A manure scraper has a 6 mm rubber lip along each side, held against a steel arm, and this part presses the lip on evenly. Six M8 screws go through. From the innermost, the others lie 50, 150, 250, 350 and 450 mm outward, all 49 mm above the floor. Each screw has a spacer sleeve 12 mm across and 5 long, so the rubber is squeezed by 1 mm and no more.

The arm ends 480 mm outward of the first screw. A second lip butts against the first 20 mm outward of that screw, and both must be held. Inward, another part begins at 46 mm. The rubber is flat from 37 mm above the floor upward, and the tank's floor is at 60. It works in slurry and is taken off whenever a lip is changed; 300 are needed a year.

A flat bar is enough: the sleeves set the squeeze, and the bar only has to spread it between screws. It is laser-cut from 3.04 mm 304 stainless, and being flat it fits either side of the scraper.

The holes are 9 mm, so the screws pass freely while the 12 mm sleeves stop against the bar. Its height is 19 mm, centred on the screws. That puts its edges at 39.5 and 58.5 mm above the floor, so it stays on the flat rubber, clear of the lip's bend below and of the tank above.

It runs from 22 mm inside the first screw to the arm's end, 502 mm in all. One bar therefore covers the butt between the two lips, with a screw close on either side of it.

The model, in CadQuery:

```python
"""Lip clamp. x runs outward along the arm, with the innermost screw at x = -500; y is the height above the floor, and the thickness is centred on z = 0."""

import math
import cadquery as cq

SHEET = 3.04
SLAB = 7.94


def sin(a):
    return math.sin(math.radians(a))


def cos(a):
    return math.cos(math.radians(a))


TIP_X = 690
WING_ANGLE = 41
WING_L = 250
ARM_AHEAD = -6
ARM_OUT = -20
CLAMP_H = 19
LIP_SCREW_Z = 49
ARM_SCREWS = 5
ARM_PITCH = 100
LIP_IN = -480
POCKET_R = 85

scraper_x = TIP_X - WING_L * cos(WING_ANGLE) - ARM_AHEAD * sin(WING_ANGLE)
ARM_IN = (POCKET_R + SLAB - scraper_x) / cos(WING_ANGLE)
LIP_L, STUB_HOLE = ARM_OUT - LIP_IN, (LIP_IN - 20, LIP_SCREW_Z)
LIP_HOLES = [((k - (ARM_SCREWS - 1) / 2) * ARM_PITCH, LIP_SCREW_Z) for k in range(ARM_SCREWS)]
ARM_HOLES = [(LIP_IN + LIP_L / 2 + x, z) for x, z in LIP_HOLES] + [STUB_HOLE]

x0 = ARM_IN + 24
x1 = ARM_OUT
hole_d = 9

result = (
    cq.Workplane("XY")
    .moveTo((x0 + x1) / 2, LIP_SCREW_Z)
    .rect(x1 - x0, CLAMP_H)
    .pushPoints(ARM_HOLES)
    .circle(hole_d / 2)
    .extrude(SHEET / 2, both=True)
)
```
